- Carries one hinge of a floating brush head out from the side of a cleaning robot. The robot has four; 600 a year.
- Datum: the hinge axis, square to the hull's side, where it meets the hull.
- It stands between the hull's side and a hinge cap whose inner face is 77 out. Four M5 bolts at ±12.5 fore and aft and ±28 up and down pass from the cap to a nut plate in the hull.
- A depth bolt, 10 across flats, presses on its front face 35 out and 20 below the axis, with about 230 N.
- Worst knock: 243 N vertically, 97 out, with 38 N m of twist about the axis.
- A running belt passes 24 behind the axis; the head's bracket comes to 25 in front at full swing.
- Wet, outdoors.

Four bolts must run 77 mm through the piece. Drilling such holes in 600 pieces a year is slow, so I extrude the section in 6063-T6 with the 5.5 holes in it, and only saw it to length.

The section is a 40 × 70 box with 2.5 walls and a solid block round each hole. At 40 wide it stays 4 mm from the belt. The bolts sit 31 mm from the axis, so the 38 N m twist puts about 310 N across each.

Bending is small: 243 N × 97 mm is 24 N m, or about 420 N between the upper and lower bolt pairs. The depth bolt's head lands where the thin front wall runs into a corner block, which stiffens it there. Two shallow grooves run along the top and two along the bottom.

The part in CadQuery (millimetres):

```python
"""Outrigger."""

import cadquery as cq

CLEAR = {3: 3.4, 4: 4.5, 5: 5.5, 6: 6.6, 8: 8.5, 10: 10.5, 16: 16.5, 22: 22.5}
OUTRIGGER_W, OUTRIGGER_H, OUTRIGGER_L, OUTRIGGER_T, OUTRIGGER_PORTS = 40, 70, 77, 2.5, (12.5, 28)
SIDES = (-1, 1)


def corners(a, b):
    return [(i * a, j * b) for i in SIDES for j in SIDES]


PORTS = corners(*OUTRIGGER_PORTS)


def make_outrigger():
    """An extruded box with a hole for a through bolt in each corner and two grooves on top and below."""
    w, h = OUTRIGGER_W - 2 * OUTRIGGER_T, OUTRIGGER_H - 2 * OUTRIGGER_T
    x, y = OUTRIGGER_PORTS[0] - 5, OUTRIGGER_PORTS[1] - 5
    room = (
        cq.Workplane("XY")
        .rect(w, 2 * y)
        .extrude(OUTRIGGER_L)
        .union(cq.Workplane("XY").rect(2 * x, h).extrude(OUTRIGGER_L))
        .edges(cq.selectors.BoxSelector((-x - 1, -y - 1, 1), (x + 1, y + 1, OUTRIGGER_L - 1)))
        .fillet(4)
    )
    grooves = (
        cq.Workplane("XY")
        .pushPoints(corners(OUTRIGGER_PORTS[0], OUTRIGGER_H / 2))
        .circle(1.2)
        .extrude(OUTRIGGER_L)
    )
    ports = cq.Workplane("XY").pushPoints(PORTS).circle(CLEAR[5] / 2).extrude(OUTRIGGER_L)
    return (
        cq.Workplane("XY")
        .rect(OUTRIGGER_W, OUTRIGGER_H)
        .extrude(OUTRIGGER_L)
        .edges("|Z")
        .fillet(2)
        .cut(room)
        .cut(grooves)
        .cut(ports)
    )


result = make_outrigger()
```
